- One of two upright walls of a pallet shuttle's welded frame. It holds the axle and lift bearings.
- Datum: y from the cart's middle, z from the running ledge.
- Floor's top at z = −20; end walls' inner faces at y = ±531.
- Flange bearings on the outside for 35 mm shafts, at y = ±400, z = 60 and y = ±264.5, z = 53. Each has four M12 bolts on a 92 mm square and two 6 mm dowels at y ± 52 from its centre.
- Guide blocks: four M8 screws each, 54 × 24 mm apart, about y = ±160, z = 58.
- The lifting beams come down to z = 127. Their seats reach z = 117 at y = ±130 to ±340, and their end aprons reach z = 76 at y = ±525 to ±529.
- A cable passes at y = ±476, z = 42, in a grommet for a 16 mm hole.
- Loads: 4.3 kN at each axle bearing, 3.8 kN at each lift bearing, 18 kN from a buffer at an end.
- 600 a year.

The axles and lift shafts are located by this plate, so hole position matters more than strength. Between the lift bearings the load bends it with 3.8 kN × 135.5 mm = 515 N m, which gives about 19 MPa through the bolt holes.

The thickness comes from the threads: 12 mm gives an M12 bolt one diameter of engagement, with no nuts inside the frame. S355 gives these threads more strength than plain mild steel.

The outline, shaft openings and cable holes are laser cut. The tapped and doweled holes wait until the frame is welded, and both plates are then drilled from one jig, so that weld distortion doesn't move the bearings.

The top edge stands at 122, 5 mm below the lowered beam. It dips to 114 under the seats, 3 mm clear. The end corners are cut back by 10 mm, down to 70, for the aprons. The shaft openings are 41 mm, 3 mm clear all round.

CAD program (build123d, mm):

```python
"""Side plate. Tapped and reamed after welding; two dowels place each flange bearing.
Drawn lying flat: x here is the brief's y, y here is the brief's z, and the thickness rises from the inner face, z = 0, to the outer."""

from build123d import *

LENGTH = 1070
BELLY = -24
FLOOR_T = 4
FLOOR_TOP = BELLY + FLOOR_T
SIDE_T = 12
SIDE_TOP = 122
SIDE_NOTCH = 10
SIDE_DIP = 8
SIDE_WAY, SIDE_GROMMET = (476, 42), (16, 10)  # y and z of the cable holes to the bumpers; hole and bore of their grommets
DOWEL = (6, 20)  # ISO 2338, tight in the side plates and the seats
WALL_T = 4
END_Y = LENGTH / 2
INNER_Y = END_Y - WALL_T
CROSS_SHOULDER = 70
SEAT_SIZE, SEAT_Y = (160, 210, 10), 235
GUIDE_Y = 160
GUIDE_SCREWS = (54, 24)
GUIDE_SCREW_Z = 58
AXLE_Y = 400
WHEEL_D = 120
AXLE_Z = WHEEL_D / 2
LIFT_Y = 264.5
LIFT_Z = 53
UCF207 = dict(bore=35, side=117, bolts=92, hole=14, flange=15, boss=34, boss_d=90, ring=49, back=1.5, reach=44.4, dowels=104)
SIDES = (-1, 1)
CORNERS = [(sx, sy) for sy in SIDES for sx in SIDES]


def grid(across, along, middle=(0, 0)):
    return [(middle[0] + sx * across / 2, middle[1] + sy * along / 2) for sx, sy in CORNERS]


BEARING_PLACES = [(s * y, z) for s in SIDES for y, z in ((AXLE_Y, AXLE_Z), (LIFT_Y, LIFT_Z))]
SIDE_TAPS = {12: [p for place in BEARING_PLACES for p in grid(UCF207["bolts"], UCF207["bolts"], place)],
             8: [p for s in SIDES for p in grid(*GUIDE_SCREWS, (s * GUIDE_Y, GUIDE_SCREW_Z))]}
SIDE_DOWELS = [(y + s * UCF207["dowels"] / 2, z) for y, z in BEARING_PLACES for s in SIDES]

with BuildPart() as plate:
    with BuildSketch():
        with Locations((0, (SIDE_TOP + FLOOR_TOP) / 2)):
            Rectangle(2 * INNER_Y, SIDE_TOP - FLOOR_TOP)
        with Locations(*[(s * INNER_Y, SIDE_TOP) for s in SIDES]):  # room for the beams' aprons
            RectangleRounded(2 * SIDE_NOTCH, 2 * (SIDE_TOP - CROSS_SHOULDER), 3, mode=Mode.SUBTRACT)
        with Locations(*[(s * SEAT_Y, SIDE_TOP) for s in SIDES]):  # room for the beams' seats
            RectangleRounded(SEAT_SIZE[1] + SIDE_NOTCH, 2 * SIDE_DIP, 3, mode=Mode.SUBTRACT)
        with Locations(*[(s * SIDE_WAY[0], SIDE_WAY[1]) for s in SIDES]):
            Circle(SIDE_GROMMET[0] / 2, mode=Mode.SUBTRACT)
        with Locations(*BEARING_PLACES):
            Circle(UCF207["bore"] / 2 + 3, mode=Mode.SUBTRACT)
    extrude(amount=SIDE_T)
    for d, places in (*SIDE_TAPS.items(), (DOWEL[0], SIDE_DOWELS)):
        with Locations(*places):
            Hole(d / 2)

result = plate.part
```
